The rod that opens and closes a vacuum switch and carries its 2000 A. Heights are from the end plate's outer face, outward positive, contacts shut:

- -85.45: seat of the contact (12 mm bore, 33 mm hub). A 1.5 mm disc of 30.1 mm bore is trapped behind it.
- -63.2: underside of a cup with a 32.1 mm bore, put on from outside.
- -30 to +5: plastic guide, bore 32.15 with two flats 29.1 apart. It must stop twist, and stop the stem after 10 mm of opening.
- +17 to +39.5: 1"-12 UNF male thread for the lead's clamp.
- Tip: bought M10 x 15 wire insert for the drive rod, locked with 25 Nm.
- The contacts are spent after 3 mm of wear; this must show at the guide's face.
- 5700 N on closing, 200 N sideways at the tip.
- Brazed at 870 °C; 20,000 a year.

Current asks for oxygen-free copper and as much section as the guide allows: 32 mm across with flats at 29, which leaves 777 mm2 and 2.6 A/mm2. The flats end at -40, so the steps there meet the guide after 10 mm.

Between cup and disc the stem swells to 36 mm. One shoulder of this collar seats the cup and the other traps the disc. A 30 mm neck and an 11.9 mm spigot locate the contact.

The thread relief is 22.6 mm across, 401 mm2, at 5 A/mm2. The rod's hole stops 1.5 mm before it, so this section stays solid. Round the hole about 300 mm2 takes the closing blow at 19 MPa. Locking the rod can add 42. Together that is 61, a fifth above the 50 or so at which soft copper yields: as drawn, the tip can set under the first closings and the lock slacken. The rod must then be locked again with 25 Nm, on copper that has hardened as it set; whether it holds from there is to be tested before the stem is released.

A groove 0.2 mm deep at +8 sinks to the guide's face after 3 mm of wear. The stem is turned from both ends, then the flats are milled.

CAD program (FreeCAD, mm):

```python
"""Moving stem. z = 0 is where the contacts touch; the end plate's outer face, the brief's datum, is at z = 99.45."""

import FreeCAD as App
import Part
from FreeCAD import Vector

INSULATOR_L = 86
FLANGE_T = 1.5
SEAL_H = 10
PLATE_T = 2.5
WASHER_T = 0.1
BRAZE_GAP = 0.1  # on the diameter of every brazed seat
STEM_D, STEM_FLATS, EDGE_BREAK = 32, 29, 0.5
SHANK_D, NECK_D, SPIGOT_D, SPIGOT_L = 36, 30, 12, 5
THREAD_D = 25.4
THREAD_CHAMFER = 2
STEM_OUT, CONE_OUT, RELIEF_OUT = 39.5, 7, 13  # from the plate's outer face
RELIEF_D, RELIEF_W = 22.6, 4
MARK_W, MARK_DEPTH, EROSION = 0.5, 0.2, 3  # the wear groove reaches the guide's face when the contacts are spent
ROD_TAP = 11.95
MOUTH_CHAMFER = 1
ROD_CORE = 10.5
TAP_DEPTH, DRILL_DEPTH = 18.5, 21  # the hole ends short of the relief, which carries the whole current
STROKE, OVERTRAVEL = 8, 2
CONTACT_T = 10
HUB_L = 4
DISC_T = 1.5
CUP_T = 1.5
BELLOWS_L = 60
CUFF_L = 0.8
COLLAR_H = 5
SLEEVE_L = 30
CERAMIC_START = FLANGE_T / 2 + WASHER_T
CERAMIC_END = CERAMIC_START + INSULATOR_L
PLATE_IN = CERAMIC_END + WASHER_T + SEAL_H
PLATE_OUT = PLATE_IN + PLATE_T
SEAT = CONTACT_T + HUB_L
SHOULDER = SEAT + DISC_T + BRAZE_GAP
BELLOWS_START = PLATE_IN + CUFF_L
BELLOWS_END = BELLOWS_START - BELLOWS_L
CUP_SEAT = BELLOWS_END - CUP_T
TRAVEL = STROKE + OVERTRAVEL
FLATS_END = PLATE_OUT - SLEEVE_L - TRAVEL
GUIDE_FACE = PLATE_OUT + COLLAR_H
MARK = GUIDE_FACE + EROSION
RELIEF = PLATE_OUT + RELIEF_OUT
MOVING_TIP = PLATE_OUT + STEM_OUT
SPIGOT_R = (SPIGOT_D - BRAZE_GAP) / 2
CONTACT_END = [(SPIGOT_R - EDGE_BREAK, SEAT - SPIGOT_L), (SPIGOT_R, SEAT - SPIGOT_L + EDGE_BREAK), (SPIGOT_R, SEAT),
               (NECK_D / 2, SEAT), (NECK_D / 2, SHOULDER), (SHANK_D / 2, SHOULDER)]
MOVING_END = [(THREAD_D / 2 - THREAD_CHAMFER, MOVING_TIP), (THREAD_D / 2, MOVING_TIP - THREAD_CHAMFER),
              (THREAD_D / 2, PLATE_OUT + CONE_OUT), (STEM_D / 2, GUIDE_FACE), (STEM_D / 2, CUP_SEAT), (SHANK_D / 2, CUP_SEAT)]


def stem(terminal):
    profile = [(0, SEAT - SPIGOT_L), *CONTACT_END, *reversed(terminal), (0, terminal[0][1])]
    points = [Vector(r, 0, z) for r, z in profile]
    face = Part.Face(Part.makePolygon(points + points[:1]))
    return face.revolve(Vector(0, 0, 0), Vector(0, 0, 1), 360)


def tapped_hole(tap, tap_depth, core, drill_depth, mouth):
    """The room of a countersunk thread in a flat-bottomed hole, below z = 0."""
    hole = Part.makeCone(tap / 2, tap / 2 + mouth, mouth, Vector(0, 0, -mouth))
    return hole.multiFuse([
        Part.makeCylinder(tap / 2, tap_depth, Vector(0, 0, -tap_depth)),
        Part.makeCylinder(core / 2, drill_depth, Vector(0, 0, -drill_depth)),
    ]).removeSplitter()


def groove(inner_r, depth, width, z):
    ring = Part.makeCylinder(inner_r + depth, width, Vector(0, 0, z))
    return ring.cut(Part.makeCylinder(inner_r, width, Vector(0, 0, z)))


rod = stem(MOVING_END)
hole = tapped_hole(ROD_TAP, TAP_DEPTH, ROD_CORE, DRILL_DEPTH, MOUTH_CHAMFER)
rod = rod.cut(hole.translated(Vector(0, 0, MOVING_TIP)))

# thread relief and wear groove
rod = rod.cut(groove(RELIEF_D / 2, THREAD_D - RELIEF_D, RELIEF_W, RELIEF))
rod = rod.cut(groove(THREAD_D / 2 - MARK_DEPTH, 2 * MARK_DEPTH, MARK_W, MARK))

# flats against twist; their ends meet the guide
flat_w = (SHANK_D - STEM_FLATS) / 2
for x in (-SHANK_D / 2, STEM_FLATS / 2):
    rod = rod.cut(Part.makeBox(flat_w, SHANK_D, MARK - FLATS_END, Vector(x, -SHANK_D / 2, FLATS_END)))

result = rod.removeSplitter()
Part.show(result)
```
